A robot's upper arm is a 110 mm aluminium tube with a 102 mm bore, and this piece joins it to the shoulder joint, which turns it with up to 1,147 N m of bending. The joint ends in a socket of 160 mm bore and 172 mm outside diameter, 20 mm deep, under a 1 mm rubber band that covers its screws, brings it to 174 mm and stands 0.7 mm past its end face; measured from its end face, twenty radial M6 screws sit 10 mm in and a slot for a 3 mm pin 3.5 mm in, and the tube begins 35 mm out. The tube has two 5 mm cross holes, opposite each other and square to that slot, 33 mm from its end, and a cable and an air hose run through the middle. The two axes at the arm's ends must stay parallel; 300 a year, in dusty halls.

This is a step from 160 mm down to 102 mm with a cable hole through it, so I turn it from thick 6061 tube. One end is a 159.9 mm spigot with an 11 mm wall, tapped through for the twenty M6 screws. A 174 mm rim continues the joint's outline with a 1 mm gap, and a cone runs down to 116 mm where the tube starts.

The other end goes 45 mm into the tube. Its first 8 mm is a 101.8 mm land that centres the tube. The rest is 101.5 mm, which leaves 0.25 mm all round for adhesive. At 1,147 N m the shear in the bond is 1,147,000 / (π x 50.75² x 36) = 3.9 MPa, low for an epoxy.

Glue alone could set at a slight twist. Two 5 mm cross pins fix the angle, and their holes are drilled in the same jig as the spigot's pin, so the axes stay parallel.

The part in CadQuery (millimetres):

```python
"""Shoulder collar. z runs along the tube from the rim's face, which lies 1 mm outside the socket's end face.
The spigot lies below z = 0, and its pin points to +x."""

import cadquery as cq

SUNK = 0.4  # a countersunk head lies this far under a round face
LEAD_IN = 0.5
SLIP = 0.1  # of what slides into a housing
GAP = 1  # between the socket's end face and the collar's rim
BAND = 1

branch_d, spigot_d, spigot_h = 174, 160, 20
radial = (6, 16, 20)  # thread, length and count
band_d = branch_d - 2 * BAND

CLOCK_PIN = 3
KEY_Z = 3.5
UPPER_TUBE = 110
TUBE_WALL = 4
BOND, BOND_GAP, LAND, LAND_PLAY = 45, 0.5, 8, 0.2  # lap and play of a collar in its tube, and of the land that centres it
LINK_PIN = 5
LINK_PIN_Z = 33
rim, rise = 8, 34

collar_wall = round(radial[1] + SUNK - (band_d - spigot_d) / 2 + 1)

spigot, stub = (spigot_d - SLIP) / 2, UPPER_TUBE / 2 - TUBE_WALL - BOND_GAP / 2
inside, front = spigot_d / 2 - collar_wall, -GAP - spigot_h
land, bore = UPPER_TUBE / 2 - TUBE_WALL - LAND_PLAY / 2, min(stub - 4, inside - 1)
end = rise + BOND

collar = (
    cq.Workplane("XZ")
    .polyline([
        (inside, front + LEAD_IN), (inside + LEAD_IN, front),
        (spigot - LEAD_IN, front), (spigot, front + LEAD_IN),
        (spigot, 0),
        (branch_d / 2 - LEAD_IN, 0), (branch_d / 2, LEAD_IN),
        (branch_d / 2, rim),
        (UPPER_TUBE / 2 + 3, rise),
        (land, rise), (land, rise + LAND),
        (stub, rise + LAND + 1),
        (stub, end - 1), (stub - 1, end),
        (bore + LEAD_IN, end), (bore, end - LEAD_IN),
        (bore, rise - 6),
        (inside, 0),
    ])
    .close()
    .revolve(360, (0, 0, 0), (0, 1, 0))
)

# All are drilled in one jig, which sets the cross pins square to the spigot's key.
screw_hole = (
    cq.Workplane("YZ", origin=(0, 0, -GAP - spigot_h / 2))
    .circle(radial[0] / 2)
    .extrude(spigot_d / 2)
)
for k in range(radial[2]):
    collar = collar.cut(screw_hole.rotate((0, 0, 0), (0, 0, 1), (180 + 360 * k) / radial[2]))

# The pin on the collar's spigot; it fits the socket one way only.
clock_pin = cq.Workplane("YZ", origin=(0, 0, -GAP - KEY_Z)).circle(CLOCK_PIN / 2).extrude(spigot_d / 2)
link_pins = cq.Workplane("XZ", origin=(0, 0, rise + LINK_PIN_Z)).circle(LINK_PIN / 2).extrude(UPPER_TUBE / 2, both=True)

result = collar.cut(clock_pin).cut(link_pins)
```
